A small roller under a toy robot's foot needs a pin to turn on. Lengths are in mm from the roller's middle, along its axis.

- The roller is 11 long, with a bore of 1.15, and turns slowly with a drop of oil.
- Two sheet lugs carry the pin. Their inner faces are at ±5.6, their outer faces at ±5.85, and their holes are 1.1.
- The pin goes in from one side, through lug, roller and lug, and must then stay for good. Securing it must not push or pull on the lugs, which are only 0.25 thick.
- Nothing may reach beyond ±7.5, where the foot's walls begin.
- The robot's whole weight, 1.1 N, may rest on this one roller.
- Dry rooms, no cleaning.
- Four per robot: 80,000 a year.

At 80,000 a year this is a headed wire pin, in C10C steel with zinc plating. A diameter of 1 mm is ample. With 1.1 N in the middle of an 11.45 mm span the moment is 3.2 N mm, and the stress about 32 MPa.

The head, 1.9 mm across and 0.4 mm high, stops on the first lug. The pin is 12.9 mm long under the head, so 1.2 mm stands out beyond the second lug. Once it is through, two jaws squeeze that end flat from the sides, to 0.4 mm thick and about 1.9 mm wide, which no longer passes the 1.1 mm hole. Riveting the end would do the same job but would press along the pin and bend the lugs.

The tail is pointed by 0.15 mm to find the holes. It ends 7.05 mm from the middle, inside the foot's walls.

The model, in build123d:

```python
"""Axle. A pin that slips through lugs and roller up to its head; its tail is pinched flat."""

from build123d import *

tin = 0.25
pinch_t, pinch_l = 0.4, 1.2  # a wire's end is pinched flat from the side: thickness and length, in wire diameters
lead = 0.15  # chamfer of small shafts and bores
roller_l = 11
roller_float = 0.2
axle_d, axle_head_d, axle_head_h = 1, 1.9, 0.4


def stepped(*steps, point=(lead, lead)):
    """Half the section of a pin, from the diameter, start and end of each step; its ends are pointed by so much a side, over that length."""
    corners = [(d / 2, z) for d, start, end in steps for z in (start, end)]
    (r0, z0), (r1, z1), (side, length) = corners[0], corners[-1], point
    return [(0, z0), (r0 - side, z0), (r0, z0 + length), *corners[1:-1], (r1, z1 - length), (r1 - side, z1), (0, z1)]


def turned(section):
    with BuildPart() as pin:
        with BuildSketch(Plane.XZ):
            Polygon(*section, align=None)
        revolve()
    return pin.part


lug_x = (roller_l + roller_float) / 2
axle_x = lug_x + tin
axle_section = stepped((axle_d, -axle_x - pinch_l * axle_d, axle_x), (axle_head_d, axle_x, axle_x + axle_head_h))
closed = True
section = axle_section
d = axle_d
closed = closed

with BuildPart() as wire:
    add(turned(section))
    if closed:
        neck = Plane.XY.offset(section[0][1] + pinch_l * d)
        whole = wire.part.volume
        split(bisect_by=neck, keep=Keep.TOP)
        width = (whole - wire.part.volume) / (pinch_l * pinch_t * d**2)
        with BuildSketch(neck):
            RectangleRounded(width, pinch_t * d, pinch_t * d / 3)
        extrude(amount=-pinch_l * d)

result = wire.part
```
